- Closes one side of the thigh cuff on a walking exoskeleton; the wearer pulls it tight by hand.
- Root: sewn over 30 mm between two cloths at the band's end, where the band is 20 mm high.
- Hook: a plastic edge 4 mm thick, open over 22 mm of height. On a 48 cm thigh it stands 14 mm beyond the band's end.
- After the hook the strap comes back over the band, whose outside is loop cloth. It first touches about 67 mm from the hook.
- Thighs from 35 to 55 cm.
- Pull: about 5 N a side at each stride. Opened and closed daily, with sweat.
- 40,000 a year.

Hook tape needs no buckle and can be set anywhere on the loop cloth. At 20 mm wide it matches the band's end and leaves 2 mm of play in the hook's opening. It is 2 mm thick and still bends round the 4 mm edge.

Its length follows the path on a 48 cm thigh: 30 mm sewn in, 14 to the hook, 12 round it and 135 back, or 191 mm in all. The last 68 mm then cling to the band. On a 50 cm thigh about 58 mm remain, or 1100 mm² for a pull of a few newtons; slimmer legs get more. The thickest legs set the length: on a 55 cm thigh each side opens 35 mm further than on the 48 cm one, and about 33 mm remain, still over 600 mm². A strap 25 mm shorter would keep only about 8 mm there, all of it in the rounded tip. On the slimmest legs the two free ends overlap behind the thigh, but each clings to the band before that.

The tape is cut on a heated steel rule, which seals the edges so they do not fray. The free end has R8 corners, because square ones lift first and catch on clothes. The root stays square for the seam. The shape is the same turned over, so one strap serves all four places.

CAD program (build123d, mm):

```python
"""Thigh strap."""

import math
from build123d import *

STRAP_W = 20
STRAP_T = 2
STRAP_LOOP_R = 3.8
STRAP_LOOP, STRAP_ANGLE = (27.1, 9.5), 40  # where the strap turns round the hook, and the way it leaves
STRAP_SEWN, STRAP_LIFT_TURN, STRAP_END_TURN, STRAP_LIFT_R = 30, 25, 74, 25  # its root is sewn in between the band's face and lining
BAND_FACE_T = 1
BAND_R = 76
BAND_FROM = 14


def sin(degrees):
    return math.sin(math.radians(degrees))


def cos(degrees):
    return math.cos(math.radians(degrees))


def tan(degrees):
    return math.tan(math.radians(degrees))


def polar(length, degrees):
    return Vector(length * cos(degrees), length * sin(degrees))


def bearing(way):
    return math.degrees(math.atan2(way.Y, way.X))


def meet(a, a_heading, b, b_heading):
    """Where two lines cross."""
    return a + polar((b - a).cross(polar(1, b_heading)).Z / sin(b_heading - a_heading), a_heading)


class Course:
    """A line in plan: straights (a length) and arcs (radius, degrees; positive turns left)."""

    def __init__(self, start, heading, moves):
        self.start, self.heading, self.moves = start, heading, moves
        self.lengths = [m[0] * math.radians(abs(m[1])) if isinstance(m, tuple) else m for m in moves]
        self.length = sum(self.lengths)

    @classmethod
    def through(cls, corners, radii):
        """From the first corner to the last, with a radius at each one between."""
        ways = [b - a for a, b in zip(corners, corners[1:])]
        turns = [(bearing(b) - bearing(a) + 180) % 360 - 180 for a, b in zip(ways, ways[1:])]
        cuts = [0, *(r * tan(abs(turn) / 2) for r, turn in zip(radii, turns)), 0]
        moves = [ways[0].length - cuts[1]]
        for k, arc in enumerate(zip(radii, turns), 1):
            moves += [arc, ways[k].length - cuts[k] - cuts[k + 1]]
        return cls(corners[0], bearing(ways[0]), moves)

    def at(self, run, aside=0):
        """The point so far along and so far to the left, and the heading there."""
        point, heading = self.start, self.heading
        for move, length in zip(self.moves, self.lengths):
            step = min(run, length)
            if isinstance(move, tuple):
                turn = move[1] * step / length
                point, heading = point + polar(2 * move[0] * sin(abs(turn) / 2), heading + turn / 2), heading + turn
            else:
                point += polar(step, heading)
            run -= step
        return point + polar(aside, heading + 90), heading

    def edges(self, aside=0):
        edges, run = [], 0
        for move, length in zip(self.moves, self.lengths):
            a, middle, b = (self.at(run + length * share, aside)[0] for share in (0, 0.5, 1))
            edges.append(Edge.make_three_point_arc(a, middle, b) if isinstance(move, tuple) else Edge.make_line(a, b))
            run += length
        return edges

    def ribbon(self, right, left):
        """The face between two lines beside the course."""
        ends = [Edge.make_line(self.at(run, right)[0], self.at(run, left)[0]) for run in (0, self.length)]
        face = Face(Wire(self.edges(right) + self.edges(left) + ends))
        return face if face.normal_at().Z > 0 else -face

    def across(self, run):
        """The upright plane across the course: x to the left, y up."""
        point, heading = self.at(run)
        return Plane(point, x_dir=polar(1, heading + 90), z_dir=polar(1, heading))


def cuff_tangent():
    """Where the strap leaves its loop for the band, and how far it is from there to the band's circle."""
    line = Vector(*STRAP_LOOP) + polar(STRAP_LOOP_R, STRAP_ANGLE + 90)
    centre = meet(line + polar(BAND_R, STRAP_ANGLE + 90), STRAP_ANGLE, Vector(0, 0), 90)
    return line, (centre - line).dot(polar(1, STRAP_ANGLE))


def band_course(start):
    """Along the middle of the foam, from so far past one strap's loop to the same place before the other's."""
    line, run = cuff_tangent()
    point, heading = Course(line, STRAP_ANGLE, [run, (BAND_R, 180)]).at(start)
    straight = [run - start] if start < run else []
    return Course(point, heading, [*straight, (BAND_R, 360 - 2 * heading), *straight])


def strap_course():
    """From its root in the band round the hook, and back onto the band, where it clings."""
    (_, run), foam, lying = cuff_tangent(), band_course(BAND_FROM + STRAP_SEWN), BAND_R + BAND_FACE_T + STRAP_T
    turn, cut = STRAP_LIFT_TURN, STRAP_LIFT_R * tan(STRAP_LIFT_TURN / 2)
    drop = (BAND_R + 2 * STRAP_LOOP_R - lying * cos(turn)) / sin(turn)
    outer = run + lying * sin(turn) - drop * cos(turn)
    return Course(foam.start, foam.heading + 180,
                  [(BAND_R, STRAP_ANGLE - foam.heading), run, (STRAP_LOOP_R, 180), outer - cut, (STRAP_LIFT_R, turn), drop - cut, (lying, STRAP_END_TURN - turn - 7), STRAP_W / 2])


STRAP_COURSE = strap_course()
STRAP_TIP_R = 8

with BuildPart() as strap:
    extrude(STRAP_COURSE.ribbon(-STRAP_T / 2, STRAP_T / 2), STRAP_W / 2, both=True)
    tip = strap.faces().sort_by_distance(STRAP_COURSE.at(STRAP_COURSE.length)[0])[0]
    fillet(tip.edges().sort_by(SortBy.LENGTH)[:2], STRAP_TIP_R)

result = strap.part
```
